A flapping microrobot's wing is 14 mm long and feathers on a 0.025 mm film along its leading edge; two of these parts, one on each face of the film, make the fixed edge from which it hangs. From the wing's inner end and its pitch axis, the film must be free from 0.3 mm above the axis downward. The pair is glued between two root plates, 0.2 mm apart. A ply fills their gap up to 0.2 mm inside the wing's end; from there the plates reach to 1.65 mm outside it, cover heights 0.3 to 0.9 and taper to 0.45 from 0.55 outward. Flapping at 330 Hz bends the edge sideways with about 0.5 N mm at the root and 0.35 N mm 2 mm out. Mass far out costs drive force; 80 a year.

Light at the tip and strong at the root means a thin strip with a broad tab. The strip is 0.15 mm deep, from 0.30 to 0.45 mm above the axis, and runs the full 14 mm. At the root it widens to 0.6 mm for the glue between the plates. It tapers back to 0.15 at 1.9 mm, just past the plates' ends, so the narrow section doesn't start where the plates let go.

The material is carbon laminate, 0.08 mm thick, with its outer plies along the span. Two layers and the film come to 0.185 mm and fit the 0.2 mm gap. At the end of the taper the pair's modulus is about 0.00085 mm³, so 0.35 N mm gives about 410 MPa, roughly half of what I expect the laminate to bear.

The layers are pressed on dowels as whole sheets, the carbon with the hinge's gap already cut out, and cut free with the wing, because nobody could place such a strip by hand.

CAD program (build123d, mm):

```python
"""Wing spar."""

from build123d import *

SKIN = 0.08                     # 70 micron carbon with its sheet adhesive
CORNER = 0.08                   # inside corner, as the cutting beam leaves it
LINK_W = 1.8
WING_L, WING_X = 14, 0.2
SPAR_W = 0.15
HINGE_GAP = 0.6
SPAR_UNDER = HINGE_GAP / 2
SPAR_TOP = SPAR_UNDER + SPAR_W
SPAR_TAB_TOP, SPAR_TAB_END = 0.8, 1.9


def near(sketch, *points):
    """The corners of a sketch that lie nearest to these points."""
    return [sketch.vertices().sort_by_distance((*point, 0))[0] for point in points]


def spar_outline():
    """The leading edge with its root tab."""
    tab_x = -WING_X
    with BuildSketch(mode=Mode.PRIVATE) as outline:
        Polygon((tab_x, SPAR_UNDER), (WING_L, SPAR_UNDER), (WING_L, SPAR_TOP), (SPAR_TAB_END, SPAR_TOP), (SPAR_TAB_TOP, LINK_W / 2),
                (tab_x, LINK_W / 2), align=None)
        fillet(near(outline, (SPAR_TAB_END, SPAR_TOP)), CORNER)
    return outline.sketch


with BuildPart() as part:
    extrude(spar_outline(), SKIN)

result = part.part
```
